Two levers of a kitchen hand press turn on one pin. A fork on the first lever straddles a tongue on the second. All positions are measured along the pin's axis from the tongue's mid-plane.

- The tongue is 5.85 mm thick, in a 6.0 mm slot, with a 5.0 mm bore. It must stay free to turn through 320°.
- Near cheek: 5.0 mm bore, from 3.0 to 5.9 mm.
- Far cheek: from 3.0 to 5.9 mm on the other side. Its bore is 5.0 mm as far as 4.0 mm, then narrows over 0.3 mm to 4.0 mm.
- Plating takes about 0.04 mm off each bore.
- The fork's nose has a 6 mm radius about the axis; nothing may overhang it.
- The pin carries up to 750 N across its axis, shared by both cheeks.
- It must stay in for the life of the press, and resist juice and hot washing.
- 100,000 a year.

Closing a permanent pin usually squeezes whatever lies between its ends, and here the tongue must stay free. The stepped bore offers a way out: a shoulder on the pin seats in the far cheek and takes the closing force.

I choose 304 stainless wire, cold headed, for its resistance to juice and its low cost at this volume. The shank is 4.9 mm, which leaves a little play after plating. In double shear, 750 N / (2 × 18.9 mm²) is 20 MPa.

The domed head is 9.4 mm across, inside the nose's outline and under twice the shank's diameter, so it can be headed in few blows. It stands about 0.3 mm clear of the cheek.

The tail is a 3.9 mm tube with a 0.5 mm wall, which rolls over at less force than a solid end needs. The rolled rim is 5.7 mm across and covers the 4 mm hole by 0.85 mm all round.

CAD program (CadQuery, mm):

```python
"""Rivet."""

from math import atan2, cos, radians, sin, tan
import cadquery as cq

DRAFT = 1
NOSE_R = 6
FORK_W = 12
HEAD_D, HEAD_H, HEAD_RIM = 9.4, 2.8, 0.6
PIVOT_D, TAIL_D, PIVOT_PLAY = 5, 4, 0.1
SHOULDER_Z, SHOULDER_H, HEAD_GAP = -4, 0.3, 0.2  # the rivet seats on its shoulder, so setting it can't pinch the tongue
SET_D, TUBE_D, TUBE_Z, TUBE_POINT = 5.7, 2.9, -5.4, 0.6  # the tail is tubular, and rolls over before the shank can swell in the tongue


def slope(angle):
    return tan(radians(angle))


CHEEK_Z = FORK_W / 2 - (NOSE_R - SET_D / 2) * slope(DRAFT)  # where the rivet's tail meets the drafted cheek
UNDER_HEAD = FORK_W / 2 + HEAD_GAP

# the domed head, level at its crown
half_angle = atan2(HEAD_H - HEAD_RIM, HEAD_D / 2)
dome_r = HEAD_D / 2 / sin(2 * half_angle)
head = (
    cq.Workplane("XZ", origin=(0, 0, UNDER_HEAD))
    .moveTo(0, HEAD_H)
    .lineTo(0, 0)
    .lineTo(HEAD_D / 2, 0)
    .lineTo(HEAD_D / 2, HEAD_RIM)
    .threePointArc(
        (dome_r * sin(half_angle), HEAD_H - dome_r * (1 - cos(half_angle))),
        (0, HEAD_H),
    )
    .close()
    .revolve(360, (0, 0, 0), (0, 1, 0))
    .faces("%CYLINDER")
    .edges("%CIRCLE")
    .fillet(HEAD_RIM / 2)
)

# the stepped shank, with its tubular tail rolled over against the cheek
shank, tail = (PIVOT_D - PIVOT_PLAY) / 2, (TAIL_D - PIVOT_PLAY) / 2
roll, wall = (SET_D - TUBE_D) / 4, (TAIL_D - PIVOT_PLAY - TUBE_D) / 2
roll_x = SET_D / 2 - roll
pin = (
    cq.Workplane("XZ")
    .moveTo(0, UNDER_HEAD)
    .lineTo(0, TUBE_Z + TUBE_POINT)
    .lineTo(TUBE_D / 2, TUBE_Z)
    .lineTo(TUBE_D / 2, -CHEEK_Z)
    .threePointArc((roll_x, -CHEEK_Z - roll), (SET_D / 2, -CHEEK_Z))
    .lineTo(SET_D / 2 - wall, -CHEEK_Z)
    .threePointArc((roll_x, -CHEEK_Z - (roll - wall)), (tail, -CHEEK_Z))
    .lineTo(tail, SHOULDER_Z - SHOULDER_H)
    .lineTo(shank, SHOULDER_Z)
    .lineTo(shank, UNDER_HEAD)
    .close()
    .revolve(360, (0, 0, 0), (0, 1, 0))
)

result = head.union(pin)
```
